The lamps in a drinks machine's lid get their 12 V through contacts, so that the lid lifts off without a cable. This is the fixed contact; there are four in a machine, 12,000 a year.

Datum: the top of the plastic tower that holds it. The tower has an upright M6 threaded hole, 8 mm long, with at least 30 mm free below it for a lock nut and a wire. A springy bronze strip in the lid comes down on the contact's upper end, which must stand 78 mm above the datum and be adjustable by a few millimetres on assembly. The strip presses with about 1 N.

Each contact carries 1.7 A. The air is damp, and syrup gets splashed about, and the lid's other contact, of the opposite pole, stands only 20 mm away. So a heat-shrink sleeve, 9 mm wide before it shrinks and 66 mm long, is slipped over each contact; it covers the rod from the end of the thread to 6 mm below the tip. Nothing else limits its thickness.

A straight 6 mm brass rod does the whole job: it conducts, cuts easily and takes the M6 thread directly on its own diameter. Nickel plating keeps the contact end from tarnishing in damp, sugary air.

The rod is 98 mm long. With its tip 78 mm above the tower, 20 mm reaches down: through the 8 mm hole, then a lock nut, with about 9 mm left for the wire. The thread covers the lower 26 mm, so 6 mm of it still shows above the tower, and the rod can be screwed down as well as up to set the strip's lift.

A 0.5 mm chamfer takes the sharp edge off the top, where the strip lands and slides. At 1.7 A the 28 mm² section carries only 0.06 A/mm², so heating doesn't matter.

The model, in CadQuery:

```python
"""Contact rod. It is screwed up until it lifts the lid's contact strip, and locked by a nut.

z = 0 is the rod's lower end, 20 mm below the top of the tower.
"""

import cadquery as cq

ROD_D = 6
ROD_LONG = 98

result = (
    cq.Workplane("XY")
    .circle(ROD_D / 2)
    .extrude(ROD_LONG)
    .faces(">Z")
    .edges()
    .chamfer(0.5)
)
```
